- Job: plain bearing at one end of a claw hinge on a refuse grab, also taking the claw's side thrust.
- Hub: 100 mm bore, 200 mm long, with a bush at each end. It turns with the claw.
- Pin: fixed, hardened and ground, 79.92 mm.
- Between hub face and fixed boss there is 7.5 mm, which must also hold a 2 mm steel shim and 0.5 mm end play.
- A rubber dirt ring with a free bore of 127 mm sits round the bearing in that gap.
- Grease enters the hub between the two bushes.
- Load: 103 kN per bush. Motion: 70° in about 12 s, back and forth all day, in grit and wet.
- 720 a year.

Slow swinging under high load, with grease and some grit, suits phosphor bronze on a hardened pin. The bush is 65 mm long. Without its groove and chamfers, 57 mm bears: 103,000 / (80 × 57) = 23 MPa.

A 5 mm flange fills what shim and end play leave of the gap, and takes the side thrust. At 130 mm across, its rim also stretches the dirt ring slightly and holds it in place.

The seat is turned to 100.09 mm for a press fit, with a 3 mm taper to start it. Pressing closes the bore by about 0.07 mm, as part of the 0.09 mm goes into stretching the steel hub, 150 mm across. The bore is turned to 80.15 mm and should end near 80.08, leaving about 0.16 mm on the pin. That is 0.2% of its diameter, which suits a slow, greased hinge. Bore and seat are turned in one chucking to keep them concentric.

A ring groove 6 mm wide and 1.4 mm deep, near mid-length, stores grease on its way out.

CAD program (CadQuery, mm):

```python
"""Hinge bush."""

import cadquery as cq

HINGE_D = 80
HUB_BORE = 100
BUSH_L, BUSH_FLANGE_D, BUSH_FLANGE_T, BUSH_PRESS, BUSH_CLOSES = 65, 130, 5, 0.09, 0.15  # BUSH_CLOSES: the bore is turned this much over HINGE_D; pressing takes back about 0.07
BUSH_OUTSIDE = [(HUB_BORE - 2, 0), (HUB_BORE + BUSH_PRESS, 3), (HUB_BORE + BUSH_PRESS, BUSH_L - BUSH_FLANGE_T), (BUSH_FLANGE_D, BUSH_L - BUSH_FLANGE_T), (BUSH_FLANGE_D, BUSH_L)]
BUSH_INSIDE = [(HINGE_D + BUSH_CLOSES + 2 * lead_in, z) for lead_in, z in ((1, BUSH_L), (0, BUSH_L - 1), (0, 1), (1, 0))]
BUSH_GROOVE = (HINGE_D + 3, 28, 34)


bush = (
    cq.Workplane("XZ")
    .polyline([(d / 2, z) for d, z in BUSH_OUTSIDE + BUSH_INSIDE])
    .close()
    .revolve(360, (0, 0, 0), (0, 1, 0))
)

groove_d, groove_start, groove_end = BUSH_GROOVE
groove = (
    cq.Workplane("XY")
    .workplane(offset=groove_start)
    .circle(groove_d / 2)
    .extrude(groove_end - groove_start)
)

result = bush.cut(groove)
```
